Last gear of a toy car's wheel drive, and one half of its overload clutch. A child may force the wheel, so above about 49 N mm the gear must slip on its axle, either way, and take hold again.

Heights are from the drive's mounting plane. A 9-tooth pinion, module 0.4, 20 degrees, profile shift +0.35, runs 7.0 mm away between z = 5.4 and 9.7. The ratio is 9:26. A wider wheel of the pinion's own gear lies just under z = 5.4. On the output gear's own axis another pinion, 3.9 mm across, ends at z = 5.65 and keeps the gear from sliding down.

The acetal axle has a 3.1 mm hub from z = 5.7 up. Round it hang six springy fingers from z = 11.2 down to 6.6, 0.8 mm thick, outside radius 3.55. Between them are 1 mm gaps, 60 degrees apart, whose outer edges are bevelled at 30 degrees. The fingers can bend inward by about 0.3 mm. Silicone grease inside. Make 80,000 a year.

A ring of teeth round a cup does both jobs in one height. Greased, acetal runs well enough on the acetal axle and pinion, and at this number it is injection moulded.

The 26 teeth have a shift of -0.35, which keeps the 7.0 mm centres with the shifted pinion. At 49 N mm a tooth bears 49 / 5.2 = 9.4 N. Over the 4 mm face, with a form factor of 0.3, that is about 20 MPa.

The cup's radius is 3.65 mm, which clears the fingers and leaves nearly 0.9 mm under the tooth roots. Six small teeth rise from its floor into the fingers' gaps, to radius 3.28. To slip, the fingers must bend in by 3.55 - 3.28 = 0.27 mm. Ramps of 30 degrees on both sides make it slip alike both ways. The torque depends on the grease and has to be tested.

A sleeve round the 3.18 mm bore steadies the gear on the hub. The gate sits in a dimple, clear of the wheel below.

The model, in FreeCAD:

```python
"""Output gear. A toothed cup that turns on the output axle's hub, and drives it through the clutch's teeth."""

import math
import FreeCAD as App
import Part
from FreeCAD import Vector

DRAFT = 0.6
SLOPE = math.tan(math.radians(DRAFT))
SHIFT, BACKLASH, DEDENDUM, ROOT_ROUND = 0.35, 0.08, 1.3, 0.4  # in modules
STAGES = [(0.2, 9, 28), (0.25, 11, 45), (0.25, 13, 43), (0.4, 9, 26)]  # module, pinion and wheel, from the motor on: 1:122 in all
OUTPUT_GEAR = (5.7, 6.5, 9.7)
GEAR_WEB_DEPTH = 0.25
GATE_DIMPLE_D = 1.2
FINGERS = 6
CUP_R = 3.65
DETENT_R = 3.28
DETENT_CREST = 0.6
DETENT_RAMP = 30
DETENT_H = 0.8
CLUTCH_HUB_D = 3.1
SLEEVE_D = 4.6
SLEEVE_PLAY = 0.08
Z = Vector(0, 0, 1)


def polar(radius, angle, z):
    return Vector(radius * math.cos(math.radians(angle)), radius * math.sin(math.radians(angle)), z)


def peg(diameter, start, end, x, y):
    """A round boss or hole from z = start up, narrowing by the draft toward z = end."""
    return Part.makeCone(diameter / 2, diameter / 2 - SLOPE * (end - start), end - start, Vector(x, y, start))


def teeth(module, count, shift, z):
    """Involute teeth of 20 degrees with round roots, the first on +x. A pinion's are a little shorter than standard, a wheel's as much longer."""
    pressure, pitch_r = math.radians(20), module * count / 2
    base, root, tip = pitch_r * math.cos(pressure), pitch_r + module * (shift - DEDENDUM), pitch_r + module * (1 + 0.8 * shift)
    involute = lambda r: math.tan(a := math.acos(min(base / r, 1))) - a
    half = lambda r: math.degrees((math.pi / 2 + 2 * shift * math.tan(pressure) - BACKLASH) / count + involute(pitch_r) - involute(r))
    foot, step = root + module * ROOT_ROUND, 360 / count
    start = max(base, foot)
    flank = [start, (start + tip) / 2, tip]
    arcs = []
    for k in range(count):
        at = step * k
        arcs += [
            [polar(r, at - half(r), z) for r in flank],
            [polar(r, at + half(r), z) for r in flank[::-1]],
            [polar(foot, at + half(foot), z), polar(root, at + step / 2, z), polar(foot, at + step - half(foot), z)],
        ]
    edges = []
    for arc, after in zip(arcs, arcs[1:] + arcs[:1]):
        edges += [Part.Arc(*arc).toShape(), Part.LineSegment(arc[-1], after[0]).toShape()]
    return Part.Face(Part.Wire(edges))


def detents(z):
    """The clutch's teeth, ramped both ways."""
    ramp, rise = math.radians(DETENT_RAMP), CUP_R - DETENT_R
    crest, run = DETENT_CREST / 2, rise / math.tan(ramp)
    points = [(0, -crest), (rise, -crest - run), (2 * rise, 0), (rise, crest + run), (0, crest)]
    corners = [Vector(DETENT_R + x, y, z) for x, y in points]
    tooth = Part.Face(Part.makePolygon(corners + corners[:1])).extrude(Z * DETENT_H)
    return [tooth.rotated(Vector(0, 0, 0), Z, k * 360 / FINGERS) for k in range(FINGERS)]


(module, _, count), (foot, floor, top) = STAGES[-1], OUTPUT_GEAR
lean, sleeve = SLOPE * (top - floor), SLEEVE_D / 2

gear = teeth(module, count, -SHIFT, foot).extrude(Z * (top - foot))
cup = Part.makeCone(CUP_R, CUP_R + lean, top - floor, Vector(0, 0, floor))
cup = cup.cut(Part.makeCone(sleeve + lean, sleeve, top - floor, Vector(0, 0, floor)))
gear = gear.cut(cup)
gear = gear.fuse(detents(floor)).removeSplitter()
gear = gear.cut(Part.makeCylinder((CLUTCH_HUB_D + SLEEVE_PLAY) / 2, top))
gear = gear.cut(peg(GATE_DIMPLE_D, foot, foot + GEAR_WEB_DEPTH, DETENT_R, 0))  # the gate lies sunk, clear of the teeth of the wheel below

result = gear
Part.show(result)
```
